The handle of a pool robot needs its upper bar, gripped by hand and lifted with 220 N when the robot is full of water. Take the pivot axis as height 0 and the handle's middle as width 0. The bar joins two hollow arms whose tops end at 168 mm. Each arm is 27 mm wide inside and open outward at a seam 192 mm from the middle, where a cover shuts arm and bar; the arm's inner wall has its face at 177.8 mm, and a 9.4 mm screw boss at height 160 reaches out to 188.5 mm. The pivots pull down at about 156 mm from the middle, so the arms tend to splay and must be held. Beside the grip the bar also cradles two floats, from 69 mm outward, 112 mm wide and between heights 181 and 250. Sun and water; 5,000 a year.

Each arm carries 110 N about 33 mm inboard of its joint, a splaying moment of some 3.6 N m. One screw cannot hold that, so a tenon 50 mm long stands in each hollow arm. Its two cheeks come within 0.1 mm of the inner wall. The cheeks' feet bear 40 mm below the screw, so the moment is only 90 N there, and as much in pull on the screw. A channel between the cheeks passes over the arm's boss, and one screw clamps the joint.

The grip is hollow, about 46 mm wide and 37 mm high, with rounded edges and walls of 3 to 3.6 mm. It is 130 mm long between the pods, room for a wet or gloved hand, and flares into them. The pods are open above and at their outer ends. The floats slide in from the ends, as the pods' lips leave only 95 mm above; the lips keep them from rising out, and the covers shut them in.

ASA bears the sun. The bar is moulded in one piece between two mould halves. A slide from each end cores pod and half the grip, and one from below forms each tenon's channel.

The part in FreeCAD (millimetres):

```python
"""Crossbar."""

import math
import FreeCAD as App
import Part
from FreeCAD import Vector

WALL = 3
CLEAR = {2.9: 3.2, 3.5: 3.8, 4.2: 4.5}
ARM_IN = 175
ARM_SEAM = 192
ARM_TOP = 168.5
ARM_SCREW = 160
ARM_WALL, TENON_FACE, TENON_LOW, TENON_HALF, TENON_PLAY = 2.8, ARM_SEAM - 3.5, 118, 8, 0.1  # the crossbar's tenon in the hollow arm
POD_IN, POD_WALL = 65, 68.5
POD = [(16, ARM_TOP, 4), (76.5, 226.5, 20), (53.5, 246, 3.5)]
POD_ROOM = [(15, 170.7, 2), (72.8, 226.4, 17.5), (53.8, 242.6, 1), (49.4, 237.4, 0), (47.7, 238.8, 0), (62, 256, 0)]
GRIP = [(15, 169.2, 9), (26, 204, 9)]
FLAT = App.Placement()
FRONT = App.Placement(Vector(0, 0, 0), App.Rotation(Vector(1, 0, 0), 90))  # sketches are (x, z), depth is -y
SIDE = App.Placement(Vector(0, 0, 0), App.Rotation(Vector(1, 1, 1), 120))  # sketches are (y, z), depth is x


def slope(degrees):
    return math.tan(math.radians(degrees))


def rect(u0, u1, v0, v1, r=0):
    return [(u0, v0, r), (u1, v0, r), (u1, v1, r), (u0, v1, r)]


def mirrored(half):
    """The corners of a right half, from the bottom up, and their mirror images."""
    return [*half, *((-u, *rest) for u, *rest in reversed(half) if u)]


def outline(corners, inset=0):
    """A closed outline through corners (u, v, radius), moved inward by inset."""
    spots = [Vector(c[0], c[1], 0) for c in corners]
    hand = math.copysign(1, sum(a.cross(b).z for a, b in zip(spots, spots[1:] + spots[:1])))
    bends = []
    for k, corner in enumerate(corners):
        a = (spots[k] - spots[k - 1]).normalize()
        b = (spots[(k + 1) % len(spots)] - spots[k]).normalize()
        turn = hand * math.atan2(a.cross(b).z, a.dot(b))
        spot = spots[k] + Vector(-a.y - b.y, a.x + b.x, 0) * (hand * inset / (1 + a.dot(b)))
        r = max(corner[2] - inset * math.copysign(1, turn), 0.3) if len(corner) > 2 and corner[2] else 0
        run = r * math.tan(abs(turn) / 2)
        middle = spot + (b - a).normalize() * (r / math.cos(turn / 2) - r) if r else None
        bends.append((spot - a * run, middle, spot + b * run))
    edges = []
    for bend, following in zip(bends, bends[1:] + bends[:1]):
        if bend[1] is not None:
            edges.append(Part.Arc(*bend).toShape())
        edges.append(Part.LineSegment(bend[2], following[0]).toShape())
    return Part.Wire(edges)


def at_depth(wire, depth, plane=FLAT):
    wire.Placement = plane * App.Placement(Vector(0, 0, depth), App.Rotation())
    return wire


def prism(corners, start, end, draft=0, plane=FLAT):
    """An outline extruded from depth start to end; with draft it narrows toward end."""
    first = at_depth(outline(corners), start, plane)
    if not draft:
        return Part.Face(first).extrude(plane.Rotation.multVec(Vector(0, 0, end - start)))
    last = at_depth(outline(corners, abs(end - start) * slope(draft)), end, plane)
    return Part.makeLoft([first, last], True, True)


def both_ways(*solids):
    """Each solid, and its copy turned half round."""
    return [copy for solid in solids for copy in (solid, solid.rotated(Vector(0, 0, 0), Vector(0, 0, 1), 180))]


GRIP_OUTLINE = mirrored([(0, GRIP[0][1] - 0.3, 0), *GRIP, (0, 206.5, 60)])


def grip(*stations):
    """The grip, which flares toward the pods, through stations of x, growth and inset."""
    low = GRIP_OUTLINE[0][1]
    sections = []
    for x, grow, inset in sorted(stations):
        corners = [(u * grow, low + (v - low) * grow, r * grow) for u, v, r in GRIP_OUTLINE]
        sections.append(at_depth(outline(corners, inset), x, SIDE))
    return Part.makeLoft(sections, True, True)


def pod_rooms():
    """What is cored out of one end of the crossbar: pod, the dip in its end wall and half of the grip."""
    return [prism(mirrored(POD_ROOM), ARM_SEAM, POD_WALL, 0.5, SIDE),
            prism(mirrored([(28, 221, 12), (55, 254, 0)]), POD_WALL + 1, POD_IN - 1, 1, SIDE),
            grip((0, 1, WALL + 0.6), (POD_IN - 4, 1, WALL), (POD_IN + 1, 1.08, WALL - 0.1), (POD_WALL + 1, 1.2, WALL - 0.2))]


def tenon_channel(low=TENON_LOW):
    """The channel in the tenon, which passes over the arm's boss."""
    return prism(rect(ARM_IN - 25, TENON_FACE, -5.2, 5.2), ARM_TOP - 0.2, low, -0.5)


pod = prism(mirrored([(0, ARM_TOP - 0.2, 0), *POD]), POD_IN - 0.1, ARM_SEAM, plane=SIDE)
pod = pod.makeFillet(3, [e for e in pod.Edges if e.CenterOfMass.x < POD_IN])
pod = pod.common(prism([(POD_IN, 0), (POD_IN + 1, -80), (200, -80), (200, 80), (POD_IN + 1, 80)], 150, 260))

# a tenon, whose two cheeks bear on the arm's inner wall, so that the arm cannot splay and draw its pin out of the pivot
back = prism([(TENON_FACE, 0), (TENON_FACE + 0.2, -13), (ARM_SEAM, -13), (ARM_SEAM, 13), (TENON_FACE + 0.2, 13)], TENON_LOW, 170)
back = back.common(prism(mirrored([(TENON_HALF + 2, TENON_LOW), (12.8, 169)]), 180, 200, plane=SIDE))
edge = ARM_IN + ARM_WALL + TENON_PLAY
cheeks = prism([(ARM_SEAM, TENON_LOW), (ARM_SEAM, 169), (edge - 21, 169), (edge, 148, 20), (edge, TENON_LOW + 2), (edge + 1, TENON_LOW)], -TENON_HALF, TENON_HALF, plane=FRONT)
tenon = back.fuse(cheeks).cut(tenon_channel())

flare = [(side * (POD_IN + x), grow, 0) for x, grow in ((-6, 1), (-3, 1.03), (-1, 1.09), (0.8, 1.2), (3, 1.2)) for side in (-1, 1)]
bar = grip(*flare).multiFuse(both_ways(pod, tenon)).removeSplitter()  # the grip's fine texture is etched in the mould
screw_hole = Part.makeCylinder(CLEAR[4.2] / 2, 4, Vector(ARM_SEAM - 4, 0, ARM_SCREW), Vector(1, 0, 0))
bar = bar.cut(both_ways(*pod_rooms(), screw_hole)).removeSplitter()

result = bar
Part.show(result)
```
